Please design the circuit board behind a 16 x 4 character LCD glass. It holds the drivers on its back and is raised above a larger board. Origin at its middle, mm.

- Four post spigots, 2.0 round, at (±41,±27.5), with 3.0 shoulders against the back. Post positions err by 0.26; their lower ends take up 0.1.
- Sixteen 0.64 square pins at 2.54 pitch about (-14.45,27.5). Testing wants the same signals again at y -27.5, plus probe points clear of the bezel, which covers y ±20.75.
- Two elastomer strips, 74 long, at y ±18.5, each with 96 contacts at 0.75 pitch, pressing about 35 N.
- Six steel bezel tabs, 3 x 0.5, at x -25, 0, 25 and y ±20.5. They place the glass, and may shift 0.15 along x.
- Light frame pegs, 1.4 round: (-33.5,-15.2), (33.5,15.2).
- Link wires, 0.8 round: (42,±6.6).

Neighbours leave x -46 to 51, y -33 to 35. 2,000 a year.

The glass contacts decide most of this board. Elastomer strips need flat lands that do not oxidise, so it is FR4 with a gold finish, and its buses and ground plane call for four layers. It is 1.2 mm thick and measures 87 x 60 mm, which leaves 2.5 mm outside the post centres.

The bezel slots do the placing. Each is 3.4 x 1 mm with round ends. A 3 x 0.5 mm tab meets the curves after 0.13 mm each way, inside the 0.15 mm allowed.

The other holes need freedom instead. The post holes are 2.5 mm, which gives the spigots 0.25 mm each way; with the 0.1 mm at the lower ends this covers the 0.26 mm error, and the 3 mm shoulders still bear on the rim. Pegs get 1.7 mm. Pins and link wires get 1.0 mm, since a 0.64 mm square pin is 0.91 mm across its corners.

A second row of sixteen holes repeats the signals, and 28 open 0.5 mm vias outside the bezel take test probes.

CAD program (CadQuery, mm):

```python
"""Display board."""

import cadquery as cq

PITCH = 2.54
POST_HOLE = 2.5
LCD_L = 87
LCD_W = 60
LCD_T = 1.2
LCD_SPAN = (82, 55)
LCD_PINS = 16
LCD_ROW_X = -14.45
LCD_HOLE = 1
LCD_VIAS = [(-3.5, 23.7, 1.4, 4), (16.2, 23.8, 1.5, 7), (16.2, 22.9, 1.5, 6), (14.6, -23.5, 0, 1),  # x, y, pitch, count
            (8.9, -26.1, 1.4, 2), (13.2, -26.1, 1.4, 3), (18.6, -26.1, 1.4, 3), (23.1, -26.1, 1.8, 2)]
LCD_VIA_D = 0.5
BEZEL_W = 41.5
BEZEL_T = 0.5
TABS = 3
TAB_PITCH = 25
TAB_SLOT = (3.4, 1)  # places the bezel, and with it the glass's contacts over their lands
LIGHT_W = 32.4
LIGHT_WALL = 2
PEG_HOLE = 1.7
PEG_SPAN = (67, LIGHT_W - LIGHT_WALL)
LAND_X = 42
LAND_JOINT_SPAN = 13.2


def grid(at, dx, dy, nx, ny):
    """Points about a middle, column by column from the upper left."""
    return [(at[0] + (i - (nx - 1) / 2) * dx, at[1] - (j - (ny - 1) / 2) * dy) for i in range(nx) for j in range(ny)]


LCD_ROWS = grid((LCD_ROW_X, 0), PITCH, LCD_SPAN[1], LCD_PINS, 2)
LCD_CORNERS = grid((0, 0), *LCD_SPAN, 2, 2)
LCD_VIA_POINTS = [p for x, y, step, n in LCD_VIAS for p in grid((x, y), step, 0, n, 1)]
TAB_POINTS = grid((0, 0), TAB_PITCH, BEZEL_W - BEZEL_T, TABS, 2)
PEGS = grid((0, 0), *PEG_SPAN, 2, 2)[1:3]  # at opposite corners
LINKS = grid((LAND_X, 0), 0, LAND_JOINT_SPAN, 1, 2)

board = (
    cq.Workplane("XY")
    .rect(LCD_L, LCD_W)
    .pushPoints(LCD_CORNERS).circle(POST_HOLE / 2)
    .pushPoints(LCD_ROWS + LINKS).circle(LCD_HOLE / 2)
    .pushPoints(LCD_VIA_POINTS).circle(LCD_VIA_D / 2)
    .pushPoints(PEGS).circle(PEG_HOLE / 2)
    .pushPoints(TAB_POINTS).slot2D(*TAB_SLOT)
    .extrude(LCD_T)
)

result = board
```
